Current of 7.3 A reaches a furnace coil through this conductor, which must stay much cooler than the coil's 1 mm FeCrAl wire. Take the heating chamber's axis at hearth level as datum (x right, y back, z up, mm): the coil's tail hangs along x 37, y −3, from z 0 to −9, and is to be welded alongside. Below it, the conductor passes a ceramic sleeve of 3.2 mm bore at x 38.75, y −3, from z −41.5 to −69.5, put on from below while the conductor is still straight. It ends in a terminal block whose 3.5 mm tunnel runs forward at x 38.75, z −73, from y −12, with the clamp screw at y −17. One goes into each of 2,000 furnaces a year.

A rod of the coil's own alloy welds to its tail without a second metal and stands the heat at the upper end. At 2.5 mm it has 6.25 times the wire's section, so at the same current it gives 6.25 times less heat a metre: 7.3² × 1.45 / 4.91 = 16 W/m. Over its 90 mm that is about 1.4 W.

The rod's axis is 1.75 mm from the tail's, half of both diameters, so the two touch along the whole 9 mm of the weld.

It is cut straight, because the sleeve has to pass over it. Only then is the foot bent forward, at a radius of 4 mm on the centre line. The foot lies at z −72.5, inside the tunnel, and ends at y −22, so it runs 5 mm past the clamp screw's centre.

The part in CadQuery (millimetres):

```python
"""Short lead. The origin is on the chamber's axis, 3 mm below hearth level, so the rod's z values are 3 more than from the hearth; CAN_Z, BOARD_Z and CHAMBER_Z are heights above the bench."""

import cadquery as cq

T = 1  # sheet of the furnace's base
BASE_H = 64
FOOT_H = 8
BASE_TOP = FOOT_H + BASE_H
CEILING = BASE_TOP - T
PLATE_T = 1.5
PLATE_GAP = 9
FLOOR_T = 2
CAN_Z = BASE_TOP + PLATE_GAP + PLATE_T
BOARD_T = 50
SEAT_H = 3
BORE_R = 31.5
CHAMBER_WALL = 5
WIRE = 1
TAIL_BEND = 3
COIL_START = 6
LEAD_D = 2.5
LEAD_BEND = 4
LEAD_PITCH = 15
BLOCK_Y = -23
TUNNEL_DROP = 9
CHAMBER_R = BORE_R + CHAMBER_WALL
COIL_R = CHAMBER_R + WIRE / 2
BOARD_Z = CAN_Z + FLOOR_T
CHAMBER_Z = BOARD_Z + BOARD_T - SEAT_H
LAP_OFFSET = (WIRE + LEAD_D) / 2
LEADS = [(COIL_R + LAP_OFFSET, -TAIL_BEND), (COIL_R + LAP_OFFSET + LEAD_PITCH, TAIL_BEND)]
SHORT_LEAD = (*LEADS[0], COIL_START - TAIL_BEND)
LEAD_Z = CEILING - TUNNEL_DROP - CHAMBER_Z
LEAD_END = BLOCK_Y + 1


def lead(x, y, top):
    """A rod from the coil's tail down into the base, where its foot is bent into the terminal block."""
    path = (
        cq.Workplane("YZ", origin=(x, 0, 0))
        .moveTo(y, top)
        .lineTo(y, LEAD_Z + LEAD_BEND)
        .tangentArcPoint((y - LEAD_BEND, LEAD_Z), relative=False)
        .lineTo(LEAD_END, LEAD_Z)
        .wire()
    )
    return cq.Workplane("XY", origin=(x, y, top)).circle(LEAD_D / 2).sweep(path)


result = lead(*SHORT_LEAD)
```
